The gear motor of an overhead stirrer stands on this plate, which is carried by two horizontal 18 mm arms from behind. From the middle of the motor's 90 mm square frame, the arms lie 50 mm to either side and end 54 mm behind it. The motor's seat is 9.5 mm above their axes. The motor has ears 66 x 130 mm, 12 mm thick, with holes for M8 x 25 screws at ±18 mm front to back and ±55 mm sideways. Its output, 18 mm forward of the middle, has a 34 mm boss that reaches 7 mm below the seat, and a 24 mm coupling turns just under that. The motor weighs 4.5 kg and gives 1.6 N m. Make 300 a year.

Plate and arm sockets in one piece keep the motor square to its arms, so I sand cast it in aluminium A356. The plate is 108 x 132 mm and 17 mm thick. A pad raised 1 mm above it is machined as the motor's seat, so the rest of the top can stay as cast. The screws reach 13 mm below the ears, and the four M8 threads go right through.

A 40 mm hole leaves 3 mm around the output boss and more around the coupling. At the rear, two lugs 30 mm high are bored 18.1 mm and 38 mm deep, a little over two arm diameters. Two M6 set screws from below lock each arm. They stand 18 mm apart, so the plate can't rock on a single point.

Left sharp, the inside corners where the lugs meet the plate could tear as the casting cools, so they have fillets. Above and below the plate these are 3 mm, as the lugs stand only 4 mm behind the pad. The two upright corners at the plate's rear edge have room for 6 mm. At the sides, the plate runs straight into the lugs with a step of only 0.5 mm.

CAD program (CadQuery, mm):

```python
"""Motor plate."""

import cadquery as cq

DRAFT = 1.5  # degrees, on all sand castings
BLEND = 3  # the lugs' upright outer edges, and the corners at their foot
REAR_BLEND = 6  # the upright corners between the lugs and the plate's rear edge
PROUD = 0.1  # over the plate the lugs are this much thicker, so that no two faces coincide
SLIDE = 0.1  # a clamp's bore over the bright bar that it takes
ARM_D = 18
ARM_Y = 50
ARM_IN = 38
PLATE_FRONT, PLATE_BACK, PLATE_W, PLATE_T, PLATE_R = -52, 56, 132, 17, 12
PLATE_SEAT, PLATE_HOLE = PLATE_T / 2 + 1, 40
LUG, LUG_FROM, LUG_TO = 30, 52, 92
FRAME = 90
EAR_W = 130
EAR_HOLES = [(x, y) for x in (-18, 18) for y in (-55, 55)]
OUTPUT_OFF = 18
LUG_TIPS = [(x, y) for x in (64, 82) for y in (-ARM_Y, ARM_Y)]


def rounded(length, width, radius, corners=None):
    return cq.Sketch().rect(length, width).vertices(corners).fillet(radius)


def drafted(outline, points, height):
    """The upper half of a cast body, which narrows from the parting at z = 0."""
    return (
        cq.Workplane("XY")
        .pushPoints(points)
        .placeSketch(outline)
        .extrude(height, taper=DRAFT)
    )


def tap(points, z, d, wall):
    """Threads through a wall, from the bore outward."""
    return (
        cq.Workplane("XY", origin=(0, 0, z + 2))
        .pushPoints(points)
        .circle(d / 2)
        .extrude(-(wall + 4))
    )


def lugs(grow, height):
    return drafted(
        rounded(LUG_TO - LUG_FROM + 4 + 2 * grow, LUG + 3 + 2 * grow, BLEND),
        [((LUG_FROM + LUG_TO) / 2 - 2, y) for y in (-ARM_Y, ARM_Y)],
        height,
    )


def motor_plate_casting():
    # the outline from above, all as high as the lugs; the plate's rear corners lie square inside them
    plan = (
        drafted(
            rounded(PLATE_BACK - PLATE_FRONT, PLATE_W, PLATE_R, "<X"),
            [((PLATE_FRONT + PLATE_BACK) / 2, 0)],
            LUG / 2,
        )
        .union(lugs(0, LUG / 2))
        .edges(
            cq.selectors.BoxSelector(
                (PLATE_BACK - 1, -PLATE_W, 1), (PLATE_BACK + 1, PLATE_W, LUG / 2 - 1)
            )
        )
        .fillet(REAR_BLEND)
    )
    # the heights: lugs on a wide slab as thick as the plate, with fillets round their foot
    relief = (
        cq.Workplane("XY")
        .box(4 * PLATE_W, 4 * PLATE_W, PLATE_T)
        .union(lugs(PROUD, LUG))
        .edges(
            cq.selectors.BoxSelector(
                (0, -PLATE_W, PLATE_T / 2 - 1), (PLATE_W, PLATE_W, PLATE_T / 2 + 1)
            )
        )
        .fillet(BLEND)
    )
    half = plan.intersect(relief)
    # the gearhead's seat
    seat = (
        cq.Workplane("XY")
        .placeSketch(rounded(FRAME - 2, EAR_W - 2, PLATE_R / 2))
        .extrude(PLATE_SEAT)
    )
    return half.union(half.mirror("XY")).union(seat)


arm_bores = (
    cq.Workplane("YZ", origin=(LUG_TO - ARM_IN, 0, 0))
    .pushPoints([(-ARM_Y, 0), (ARM_Y, 0)])
    .circle((ARM_D + SLIDE) / 2)
    .extrude(ARM_IN + 1)
)

result = (
    motor_plate_casting()
    .copyWorkplane(cq.Workplane("XY", origin=(0, 0, PLATE_SEAT)))
    .pushPoints([(-OUTPUT_OFF, 0)])
    .hole(PLATE_HOLE)
    .pushPoints(EAR_HOLES)
    .hole(8)
    .cut(arm_bores)
    .cut(tap(LUG_TIPS, -ARM_D / 2, 6, 6))
)
```
